Lower half of a sealed drum under each rotor of a spraying drone. It carries a round speed controller board, takes away its heat and keeps spray out. It hangs in the rotor's downwash.

- Datum: the board's underside, on the drum's axis. Board 82 mm across.
- M3 screws from below pass cup and board at (±22, ±11) into posts above. Two more hold the board to the cup at (0, ±21). Round each hole the board is bare for 7.4 mm.
- Heat: up to 32 W in bursts, through a 24 x 30 x 1 mm pad centred at (-2, 0), to be squeezed to 0.8 mm. Other parts hang down up to 5 mm, among them live solder pins within 6 mm of (±22, 0).
- The upper half has an 84.9 mm spigot, from 13.6 down to 7.6 mm above the datum, with a 1.5 mm O-ring.
- A spray bar is screwed on below with two M3 at (0, ±14). Its plastic foot covers 20 x 36 mm of the floor, centred on the axis and long in y.
- It must breathe through an 8 mm membrane patch.
- 800 a year.

Heat and sealing both ask for one solid metal piece, so the cup is turned from 6061, and the mill leaves its inner features standing.

A plinth rises from the 3 mm floor to 0.8 mm below the board and squeezes the pad as asked. Heat flows straight down into the floor. The spray bar's foot covers most of the floor under the pad, so the heat spreads sideways in the metal before it goes out to the air stream. Six bosses grow from the same plinth. Their tops are 6 mm across, so they stay 0.7 mm inside the bare laminate. Elsewhere the cup is hollowed 6 mm deep for the hanging parts.

The 85 mm bore slides over the O-ring. The rim stops 0.4 mm short of the upper half, so the screws clamp the board on its bosses and nothing else.

The threads for the board and the spray bar are blind, so they cannot leak. Only the four long screws, which need sealing washers, and a 2 mm breathing hole under the membrane go through.

The part in CadQuery (millimetres):

```python
"""Drum cup. Carries the controller, cools it and shuts it in. The brief's datum, the board's underside, is at z = ESC_Z, 49.6 below the origin; z points up."""

import cadquery as cq

PITCH = {3: 0.5, 4: 0.7, 5: 0.8, 6: 1, 8: 1.25, 10: 1, 12: 1, 13.157: 1.337}  # M10 and M12 are fine threads; the last is R1/4
CLEAR = {3: 3.4, 4: 4.5, 5: 5.5}
MOUNT_TOP = 21
DRUM_SCREWS = [(x, y) for x in (-22, 22) for y in (-11, 11)]
DRUM_D = 89
DRUM_SEAM = -36
DRUM_WALL = 2
DRUM_FLOOR = 3
SEAM_GAP = 0.4
DRUM_POST = 22
BOARD_T = 1.6
ESC_LIFT = 6
ESC_SCREWS, ESC_BOSS, BLIND_THREAD = [(0, -21), (0, 21)], 8, (5.5, 6.5)  # the board is screwed into the cup; depth of thread and drill in the cup's blind holes
ESC_BOSS_FACE = 6  # the bosses' tops bear on bare laminate, clear of the board's copper
THERMAL_GAP = 0.8
PLINTH_W = 28
PLINTH_R = 5.2
MATE_EAR = (7.5, 3)
ESC_Z = -MOUNT_TOP - DRUM_WALL - MATE_EAR[1] - DRUM_POST - BOARD_T
DRUM_BOTTOM = ESC_Z - ESC_LIFT - DRUM_FLOOR
BREATHER_AT = (0, -32)
HEAD_SCREWS = [(0, -14), (0, 14)]


def level(z):
    return cq.Workplane("XY", origin=(0, 0, z))


def pins(places, z, d, depth):
    """Round pins that start at a height and run up, or down if the depth is negative."""
    return level(z).pushPoints(places).circle(d / 2).extrude(depth)


def tapped(places, z, up, size, length, drilled):
    drill = pins(places, z, size - PITCH[size], up * drilled)
    return drill.union(pins(places, z, size, up * length))


DRUM_BORE = DRUM_D - 2 * DRUM_WALL
CUP_HOLLOW = DRUM_BORE / 2 - 0.3


def cup_body():
    """The turned cup, with its rim chamfered and its bottom edge rounded."""
    bore, outside, rim = DRUM_BORE / 2, DRUM_D / 2, DRUM_SEAM - SEAM_GAP
    return (
        cq.Workplane("XZ")
        .moveTo(0, ESC_Z)
        .lineTo(bore, ESC_Z)
        .lineTo(bore, rim - 0.8)
        .lineTo(bore + 0.8, rim)
        .lineTo(outside - 0.5, rim)
        .lineTo(outside, rim - 0.5)
        .lineTo(outside, DRUM_BOTTOM + 2)
        .tangentArcPoint((outside - 2, DRUM_BOTTOM), relative=False)
        .lineTo(0, DRUM_BOTTOM)
        .close()
        .revolve(360, (0, 0, 0), (0, 1, 0))
    )


def cup_relief():
    """What is cut away under the board, down to the plinth: it leaves six bosses."""
    return (
        level(ESC_Z)
        .circle(CUP_HOLLOW)
        .extrude(-THERMAL_GAP)
        .cut(pins(DRUM_SCREWS + ESC_SCREWS, ESC_Z, ESC_BOSS_FACE, -THERMAL_GAP))
    )


def cup_hollow():
    """What is cut away round the plinth, which carries the bosses and takes the bridge's heat to the floor."""
    x, y = DRUM_SCREWS[-1]
    floor = level(ESC_Z - ESC_LIFT)
    inner = cq.selectors.BoxSelector(
        (1 - x, -y - ESC_BOSS / 2 - 0.01, DRUM_BOTTOM),
        (x - 1, y + ESC_BOSS / 2 + 0.01, ESC_Z + 1),
    )
    plinth = (
        floor.rect(PLINTH_W, 2 * y)
        .extrude(ESC_LIFT)
        .union(floor.center(0, -y).slot2D(2 * x + ESC_BOSS, ESC_BOSS).extrude(ESC_LIFT))
        .union(floor.center(0, y).slot2D(2 * x + ESC_BOSS, ESC_BOSS).extrude(ESC_LIFT))
        .union(floor.slot2D(2 * ESC_SCREWS[-1][1] + ESC_BOSS, ESC_BOSS, 90).extrude(ESC_LIFT))
        .edges("|Z")
        .edges(inner)
        .fillet(PLINTH_R)
    )
    return floor.circle(CUP_HOLLOW).extrude(ESC_LIFT).cut(plinth)


cup = (
    cup_body()
    .cut(cup_relief())
    .cut(cup_hollow())
    .cut(pins(DRUM_SCREWS, DRUM_BOTTOM, CLEAR[3], ESC_Z - DRUM_BOTTOM))
    .cut(pins([BREATHER_AT], DRUM_BOTTOM, 2, DRUM_FLOOR))
    # Blind, so that the drum stays shut: from inside for the board, and from below for the spray bar.
    .cut(tapped(ESC_SCREWS, ESC_Z, -1, 3, *BLIND_THREAD))
    .cut(tapped(HEAD_SCREWS, DRUM_BOTTOM, 1, 3, *BLIND_THREAD))
)

result = cup
```
